This is the fixed first link of a tendon-driven finger shaped like a langoustine's tail. Datum: the first hinge's axis, x toward the fingertip, z toward the back.

- Peg: 8.5 mm round along x, ending at x = -3.8. A tang 7.4 wide (y), 3.2 thick and 2.2 long continues from it.
- Soft packing on the peg: 12 mm across, x = -9.8 to -3.8. A 3 mm cable tie goes round everything at x = -4.8.
- Next segment: turns from -16 to +8 degrees on a 2 x 18 mm pin. Inside it is 14 mm wide and 6.3 high above the axis.
- Its cross rib has a front face 2.7 mm ahead of the axis, 6.8 to 9.6 below it. This link must stop it there at +8 degrees. At -16 degrees the front edge of its back must butt on this link, in the plane 2.5 mm behind the axis.
- Tendon: leaves 8.3 mm below the axis through a 2 mm brass eyelet, then turns backward and sideways, so that up to 0.52 of its pull acts along y. Pull 26 N, at most 40.
- A 1 mm elastic cord passes along the back under the tie.
- 20 a year.

The tendon turns sideways as it leaves, and twists the link by up to 40 x 0.52 x 8.3 = 173 N mm. A round peg cannot resist that, so a 7.6 x 3.4 mm slot takes the tang, and the floor round the slot stops the peg.

The rest is a saddle, open underneath, so the packing goes in from below and the tie draws saddle and packing together. Grooves on the back hold the elastic and its knot against the tie.

The lip is 13.4 mm wide with a 6 mm radius, which leaves 0.3 mm inside the next segment. The belly rib reaches 2.4 mm below the tendon's centre, which leaves 1.4 mm under the eyelet. Two lugs, each with a 3 x 2 mm face, meet the next segment's rib 7.8 mm below the pin. At 40 N they share 40 x 8.2 / 7.8 = 42 N, or 3.5 MPa.

It is printed in PETG on its lip with the saddle upright. Pin hole and eyelet seat are then drilled and reamed in a jig, so that the pin presses in square and the eyelet fits its seat.

The model, in CadQuery:

```python
"""Root segment. A saddle that the peg's tang keys and the tie lashes down; its lip turns inside the second segment."""

import math
import cadquery as cq

EDGE = 0.5
PEG_D = 8.5
PEG_L = 21.7
TANG, TANG_PLAY = (3.2, 7.4, 2.2), 0.1  # thick, wide, long: it keys the root against the tendon's twist
WALL = 1.2
PLAY = 0.3
LAP = 2.5
PITCH = (25.5, 7.5, 10.5, 9.5, 9, 12.5)  # apex (from which the peg's length counts) to J1, J1 to J2 ... J5 to J6
BACK = (7.5, 7.5, 7, 6.4, 5.6, 4.8)  # height of the back over J1 to J6
HALF = (8.2, 8.3, 8.1, 7.3, 7.1, 6.1)  # half the width at J1 to J6
PIN_D = 2
SHUT = (8, 17, 31, 35, 39, 33)  # bend of J1 to J6 where the side plates butt, or at J1 the ribs: the last two links hook under what they hold
EYE = (8.3, 8.2, 7.3, 6.8, 6.2, 5.2, 3.7)  # tendon under the hinge line, root to fan
RIB_FROM = 0.3
MID_RIB_X, MID_RIB_T = 3.8, 2.2  # the second segment's rib
LIP = ((-1.2, 7), (-2.4, 2), (-2.4, -1.5), (0.2, -7))  # front edge of the lip that slides under the neighbour
ELASTIC_D = 1
KNOT_D = 2.2
PINCH = 0.8
ROOT_SECTION = (7.4, 8.3, 5.75)  # half width, height, depth under the tie
ROOT_LOBE = ((-12.5, 7.1, 7.4, 6), (-10.5, 7.5, 8.6, 6), (-8, 7.7, 9.1, 6), (-6.5, 7.7, 8.9, 6))
ROOT_RIB, ROOT_RIM = LAP + 0.1, 2.4  # the face at which the tendon leaves the finger lies so far before J1; its rim
EYELET_SEAT = 2.05
STOP_LUG, STOP_LUG_AT = (3, 3, 2), (4.1, 7.8)  # J1's shut stops on the root's rib: long, wide, high; beside the eye and under the hinge line
SHOULDER_CUT = (6.4, 1.2)  # outside this half width and under this height, the root's shoulder stands clear of the second segment's side plates
ROOT_MOUTH = ((-12, 10), (-12, 3.8), (-8.8, 0), (-6.6, -2.8))
PACKING_D = 12
PACKING_L = 6
TIE_X = -4.8
TIE_W = 3


def section(x, half, top, bottom):
    """A shell's outline across its length: half an ellipse above the hinge line, and half of another below."""
    turns = [math.radians(a) for a in range(-90, 270, 15)]
    points = [(half * math.cos(t), (top if math.sin(t) > 0 else bottom) * math.sin(t)) for t in turns]
    return cq.Workplane("YZ", origin=(x, 0, 0)).spline(
        points, periodic=True, parameters=list(range(len(points) + 1)), makeWire=True
    )


def hull(rows):
    """A body along x through rows of (x, half width, height, depth)."""
    return cq.Workplane(obj=cq.Solid.makeLoft([section(*row).val() for row in rows]))


def side_profile(points):
    """A prism across the whole width, from its outline in x and z."""
    return cq.Workplane("XZ", origin=(0, 10, 0)).polyline(points).close().extrude(20)


def knuckle(j, eye, rib, rib_rim):
    """The rounded lip that turns inside the neighbour at hinge j, with the belly rib under it."""
    half, radius = HALF[j] - WALL - PLAY, BACK[j] - WALL - PLAY
    profile = (
        cq.Sketch()
        .ellipse(radius, half + 0.05)
        .push([(-(radius + 1) / 2, 0)])
        .rect(radius + 1, 2 * half, mode="i")
    )
    lip = side_profile([*LIP, (rib[1], -7), (rib[1], -1.2), (7, -1.2), (7, 7)])
    belly = (
        cq.Workplane("YZ", origin=(rib[0], 0, -eye / 2 - 0.4))
        .ellipse(half - 1.1, eye / 2 + rib_rim - 0.4)
        .extrude(rib[1] - rib[0])
    )
    return (
        cq.Workplane("XY")
        .placeSketch(profile)
        .revolve(360, (0, 0, 0), (0, 1, 0))
        .intersect(lip)
        .union(belly)
    )


def pin_hole(x, d):
    return cq.Workplane("XZ", origin=(x, 12, 0)).circle(d / 2).extrude(24)


floor = PEG_L - PITCH[0]

tie_seat = section(ROOT_LOBE[-1][0], *ROOT_SECTION).extrude(-LAP - ROOT_LOBE[-1][0])
mouth = (
    side_profile([*ROOT_MOUTH, (0, ROOT_MOUTH[-1][1]), (0, ROOT_MOUTH[0][1])])
    .edges(cq.selectors.BoxSelector((-13, -1, -1), (-8, 1, 5)))
    .fillet(3)
)
shoulder = (
    cq.Workplane("YZ", origin=(-LAP, 0, SHOULDER_CUT[1] - ROOT_SECTION[2] / 2))
    .pushPoints([(hand * (HALF[0] + SHOULDER_CUT[0]) / 2, 0) for hand in (-1, 1)])
    .rect(HALF[0] - SHOULDER_CUT[0], ROOT_SECTION[2])
    .extrude(-PLAY)
)
part = hull(ROOT_LOBE).union(tie_seat).intersect(mouth).cut(shoulder)

part = part.union(knuckle(0, EYE[0], (-RIB_FROM, ROOT_RIB), ROOT_RIM).rotate((0, 0, 0), (0, 0, 1), 180))

# the ends of the second segment's rib butt on these
lugs = (
    cq.Workplane("XY", origin=(MID_RIB_X - MID_RIB_T / 2 - STOP_LUG[0] / 2, 0, -STOP_LUG_AT[1]))
    .pushPoints([(0, hand * STOP_LUG_AT[0]) for hand in (-1, 1)])
    .box(*STOP_LUG)
    .rotate((0, 0, 0), (0, 1, 0), SHUT[0])
)
part = part.union(lugs)

packing = cq.Workplane("YZ", origin=(floor, 0, 0)).circle(PACKING_D / 2).extrude(-PACKING_L - PLAY)
# beyond the packing the lobe lies on the peg itself
peg = cq.Workplane("YZ", origin=(floor, 0, 0)).circle(PEG_D / 2 + TANG_PLAY).extrude(-12)
# lead-in for the peg
lead_in = cq.Workplane(
    obj=cq.Solid.makeCone(
        PEG_D / 2 + TANG_PLAY + EDGE,
        PEG_D / 2,
        2 * EDGE,
        cq.Vector(ROOT_MOUTH[0][0], 0, 0),
        cq.Vector(1, 0, 0),
    )
)
# slot for the tang; the floor round it is the peg's stop
slot = cq.Workplane("XY").box(10, TANG[1] + 2 * TANG_PLAY, TANG[0] + 2 * TANG_PLAY)
part = part.cut(packing).cut(peg).cut(lead_in).cut(slot)

# groove for the elastic, and a wider one in which its knot lies against the tie
groove = cq.Workplane("XY", origin=(TIE_X - TIE_W / 2, 0, ROOT_SECTION[1] - PINCH)).box(
    2 * TIE_W + 2.6, ELASTIC_D + 0.2, 3, centered=(True, True, False)
)
knot = cq.Workplane("XY", origin=(TIE_X - TIE_W / 2 - 4, 0, ROOT_SECTION[1] - PINCH)).box(
    8, KNOT_D + 0.2, 3, centered=(True, True, False)
)
eyelet = cq.Workplane("YZ", origin=(-ROOT_RIB, 0, -EYE[0])).circle(EYELET_SEAT / 2).extrude(ROOT_RIB + 1)
part = part.cut(groove).cut(knot).cut(eyelet).cut(pin_hole(0, PIN_D))

result = part
```
